- Lid over a pool robot's filter basket; 24,000 a year.
- Datum: axis of the hood's curve; z outward, y down the slope, x across, mm.
- Hood skin: radius 199 at x 0, crowned across x with radius 1600, so 4.5 lower at x ±120. Opening: x ±109.5 from y −60, widening to x ±120.5 from y −23 to 62. From y −27 down the slope, a ledge lies 2.9 below the skin; its inner edges are at x ±103 and y 48.
- Hinge: two 3 mm pins along x at y −44, z 185.6. Opens 126°.
- Basket rim: flat at z 183.9, under lines x ±98, y −38 and 22. Inside the two long lines stand lips 2.5 high, their outer faces at y −37 and 21. Dirt over 0.18 must not pass; trapped air must escape.
- Carries a latch: 2.9 screws at (±35, 41), seats at z 169. Its 40 mm wide pad passes through at y 43 to 57.
- Carries a snap-on trim round the lower half.
- Suction pulls inward with about 110 N. Sun, chlorine, knocks.

The owner should see when the basket is full, and the lid takes knocks, so it is clear polycarbonate, in a UV-stabilised grade against the sun. A moulded shell 2.5 mm thick follows the hood's curve, 0.3 mm below its skin, and rests on the ledge against the suction.

Underneath, a rectangular rib ends at z 184. That is 0.1 mm above the basket's rim, too narrow for 0.18 mm dirt at the drawn sizes. Only 0.08 mm is left for tolerances, though, and lid, hood, chassis and basket together vary by some tenths, so with the basket on a hard seat dirt can pass. Its designer is therefore asked to make the basket 2 mm shorter at its foot and to stand it on a frame of soft closed-cell foam round its inlet, 3 mm thick and 5 mm wide. The foam lifts the rim onto the rib, where it is 2.1 mm high and so still squeezed by 0.9 mm: it lifts the rim that far even if the parts come out 0.5 mm high or low. Once the mesh is full, though, the suction of about 4 kPa presses the basket down on some 65 cm², with 26 N. The foam must therefore push up with about 50 N when squeezed by 0.9 mm. With parts 0.5 mm low it is squeezed by 0.4 mm and pushes with 22 N, so the rim then sinks 0.07 mm off the rib, which is still too narrow for the dirt. It can't flatten a warped rim, so the first mouldings must be checked for gaps over 0.18 mm with the lid shut. Until the basket has this seat, the limit is missed.

Two 3 mm vents lie inside the rib, at y −35, close to its upper side, where the basket's air gathers. Air leaves the basket directly, and water drawn in there still has to pass the mesh. Vents near the hinge, outside the rib, would need notches in it; even 2 mm wide, these would let dirt far over 0.18 mm past the mesh. Air outside the rib rises to the hood's own vents.

Ears 4.4 mm thick hold the hinge pins. A tongue 1.6 mm thick shuts the gap behind them.

Two bosses carry the latch. A wall and two cheeks round its opening keep the pump from drawing water in there. Slots and holes along the lower half take the trim. Two pins in the tool core the hinge holes; the rest opens along z.

The part in CadQuery (millimetres):

```python
"""Lid."""

import math
import cadquery as cq

WALL = 2.5
THIN = 2
FINE = 0.6
PLAY = 0.3
FAR = 500  # reach of a cut that goes right through
SMALL = dict(d=2.9, pilot=2.3, clear=3.2, boss=6.2, pocket=6.2)
HOOD_R = 199
CROWN_R = 1600
SHOULDER_X = 123.3
SHOULDER_R = 36
LID_X = 109
LID_TOP = -58
LID_SUNK = 0.3
FRAME_X, FRAME_TOP, FRAME_IN, FRAME_END = 120, -23, 43, 61.5
MOUTH_END = 48
HINGE_S = -44
HINGE_H = 185.6
HINGE_PIN_D = 3
EAR_R = 3.7
EAR_T = 4.4
TONGUE_L, TONGUE_T = 5, 1.6  # shuts the gap behind the hinge from below
SEAL_H = 184
SEAL_TOP = -39
SEAL_END = 23
SEAL_X = 99
SEAL_T = 1.6
LID_VENT_X, LID_VENT_S, LID_VENT_D = 8, -35, 3  # inside the rib, so that water drawn in here still passes the mesh
RECESS_PITCH, RECESS_S, RECESS_L, RECESS_W, RECESS_SUNK = 74, 38.5, 14, 3, 0.9  # three along the lid's lower edge
CLIP_XS = (-95, -65, 65, 95)
CLIP_W = 11
CLIP_T = 1.4
CLIP_H = 182
TAB_X, TAB_W, TAB_S, TAB_H = 80, 12, FRAME_IN + 1.4, CLIP_H - 4  # slots for the tabs of the trim (the surround), which go in first and keep its clips from sliding off
DOWEL_D, DOWELS = 3, [(i * (LID_X + FRAME_X) / 2, 0) for i in (1, -1)]  # they locate the surround on the lid
LATCH_W = 40
LATCH_END = 57
LATCH_FOOT_H = 169
LATCH_LEAN = 2.4
LATCH_CATCH = 1.1
LATCH_BARB_W = 8
LATCH_SCREWS = [(35, 41), (-35, 41)]
BASKET_R = 6


def slope(degrees):
    return math.tan(math.radians(degrees))


def block(x0, x1, y0, y1, z0, z1):
    return cq.Workplane("XY", origin=(x0, y0, z0)).box(x1 - x0, y1 - y0, z1 - z0, centered=False)


def peg(d, z0, z1, draft=FINE):
    """A post, or the pin that cores a hole: d across at z0, narrowing toward z1."""
    length = abs(z1 - z0)
    cone = cq.Solid.makeCone(d / 2, d / 2 - length * slope(draft), length, cq.Vector(0, 0, z0), cq.Vector(0, 0, z1 - z0))
    return cq.Workplane(obj=cone)


def pilot(size, z0, z1):
    """The cored hole that a thread-forming screw enters at z0."""
    return peg(size["pilot"] + 0.1, z0, z1)


def pad(length, width, z0, z1, radius=0, draft=FINE):
    """A rib, pad or pocket: length by width at z0, narrowing toward z1."""
    outline = cq.Sketch().rect(length, width)
    if radius:
        outline = outline.vertices().fillet(radius).reset()
    plane = cq.Plane(origin=(0, 0, z0), xDir=(1, 0, 0), normal=(0, 0, z1 - z0))
    return cq.Workplane(plane).placeSketch(outline).extrude(abs(z1 - z0), taper=draft)


def dome(depth=0):
    """All that lies deeper than depth under the hood's skin, about the x axis."""
    lean = math.asin(SHOULDER_X / (CROWN_R - SHOULDER_R))
    centre_y, r = HOOD_R - CROWN_R + (CROWN_R - SHOULDER_R) * math.cos(lean), SHOULDER_R - depth
    start, middle, end = ((SHOULDER_X + r * math.sin(a), centre_y + r * math.cos(a)) for a in (lean, math.pi / 4, math.pi / 2))

    def flip(p):
        return (-p[0], p[1])

    return (
        cq.Workplane("XY")
        .moveTo(*flip(start))
        .threePointArc((0, HOOD_R - depth), start)
        .threePointArc(middle, end)
        .lineTo(end[0], 10)
        .lineTo(-end[0], 10)
        .lineTo(*flip(end))
        .threePointArc(flip(middle), flip(start))
        .close()
        .revolve(180, (0, 0, 0), (1, 0, 0))
    )


def lid_outline(low=120):
    """The lid's outline with its wide lower half, as a prism along the lid's z."""
    frame = block(-FRAME_X, FRAME_X, FRAME_TOP, FRAME_END, low, HOOD_R + 10).edges("|Z").fillet(2)
    return block(-LID_X, LID_X, LID_TOP, FRAME_END, low, HOOD_R + 10).union(frame)


LEDGE = LID_SUNK + WALL + 0.1  # depth of the ledge that the lid lies on
TONGUE_SUNK = WALL + 0.1
LATCH_FACE = MOUTH_END - PLAY  # the spring leaf's outer face
CATCH_H = math.sqrt((HOOD_R - LEDGE - WALL - 0.3) ** 2 - (MOUTH_END + LATCH_CATCH) ** 2) - 0.35


def lid_tongue():
    return (
        block(-LID_X + PLAY, LID_X - PLAY, LID_TOP - TONGUE_L, LID_TOP + WALL, 150, HOOD_R)
        .cut(dome(TONGUE_SUNK + TONGUE_T))
        .intersect(dome(LID_SUNK + 1))
        .cut(block(-FAR, FAR, -FAR, LID_TOP + 0.1, 150, FAR).cut(dome(TONGUE_SUNK)))
    )


def latch_well():
    """A wall and two cheeks. With the latch's foot and leaf they shut its slot off from the pump's suction.."""
    cheek, back = LATCH_W / 2 + LATCH_BARB_W + PLAY, FRAME_IN - 1.3
    well = pad(2 * LATCH_SCREWS[0][0], THIN + PLAY, HOOD_R, LATCH_FOOT_H).translate((0, back, 0))
    profile = (
        cq.Workplane("YZ")
        .polyline([(back, LATCH_FOOT_H), (LATCH_FACE - LATCH_LEAN, LATCH_FOOT_H), (LATCH_FACE - 0.2, CATCH_H), (LATCH_FACE, HOOD_R), (back, HOOD_R)])
        .close()
        .extrude(FAR, both=True)
    )
    for i in (1, -1):
        rib = pad(THIN + 0.1, 20, HOOD_R, LATCH_FOOT_H).translate((i * (cheek + THIN / 2), back, 0))
        well = well.union(rib.intersect(profile))
    return well


# this frame ends 0.1 above the basket's rim, which a foam seat under the basket is to lift onto it
inside = (
    pad(2 * SEAL_X + 0.4, SEAL_END - SEAL_TOP + 0.4, HOOD_R, SEAL_H, BASKET_R)
    .cut(pad(2 * (SEAL_X - SEAL_T), SEAL_END - SEAL_TOP - 2 * SEAL_T, SEAL_H, HOOD_R, BASKET_R - SEAL_T))
    .translate((0, (SEAL_TOP + SEAL_END) / 2, 0))
)
inside = inside.union(latch_well())
for x in (73, -73):  # the surround clips under these
    inside = inside.union(pad(56, THIN + PLAY, HOOD_R, CLIP_H).translate((x, FRAME_IN - 1, 0)))
for x, y in LATCH_SCREWS:
    inside = inside.union(peg(SMALL["boss"] + 0.6, HOOD_R, LATCH_FOOT_H).translate((x, y, 0)))
    inside = inside.cut(pilot(SMALL, LATCH_FOOT_H, LATCH_FOOT_H + 22).translate((x, y, 0)))
for i in (1, -1):
    ear = (
        cq.Workplane("YZ", origin=(i * (LID_X - PLAY), HINGE_S, HINGE_H + 5))
        .slot2D(10 + 2 * EAR_R, 2 * EAR_R, 90)
        .extrude(-i * EAR_T)
    )
    inside = inside.union(ear)
inside = inside.intersect(dome(LID_SUNK + 1))

lid = lid_outline().intersect(dome(LID_SUNK)).cut(dome(LID_SUNK + WALL))
lid = lid.union(inside).union(lid_tongue())

skin = dome(LID_SUNK + RECESS_SUNK)
for x in (-RECESS_PITCH, 0, RECESS_PITCH):
    lid = lid.cut(pad(RECESS_L, RECESS_W, HOOD_R - 2, SEAL_H).translate((x, RECESS_S, 0)).cut(skin))

# the basket's air leaves near the frame's highest point
lid = lid.cut(
    cq.Workplane("XY", origin=(0, 0, SEAL_H))
    .pushPoints([(LID_VENT_X, LID_VENT_S), (-LID_VENT_X, LID_VENT_S)])
    .circle(LID_VENT_D / 2)
    .extrude(HOOD_R - SEAL_H)
)
for i in (1, -1):
    lid = lid.cut(
        cq.Workplane("YZ", origin=(i * (LID_X - EAR_T - 1), HINGE_S, HINGE_H))
        .circle(HINGE_PIN_D / 2)
        .extrude(i * (EAR_T + 2))
    )
for x in CLIP_XS:
    lid = lid.cut(block(x - CLIP_W / 2 - PLAY, x + CLIP_W / 2 + PLAY, FRAME_IN + 0.1, FRAME_IN + CLIP_T + 1.2, CLIP_H, HOOD_R))
lid = lid.cut(
    cq.Workplane("XY", origin=(0, 0, SEAL_H))
    .pushPoints(DOWELS)
    .circle((DOWEL_D + 0.2) / 2)
    .extrude(HOOD_R - SEAL_H)
)
lid = lid.cut(
    cq.Workplane("XY", origin=(0, 0, TAB_H))
    .pushPoints([(TAB_X, TAB_S), (-TAB_X, TAB_S)])
    .rect(TAB_W + 2 * PLAY, THIN + 0.1)
    .extrude(HOOD_R - TAB_H)
)
lid = lid.cut(block(-LATCH_W / 2 - PLAY, LATCH_W / 2 + PLAY, FRAME_IN, LATCH_END + PLAY, SEAL_H - 2, HOOD_R))

result = lid
```
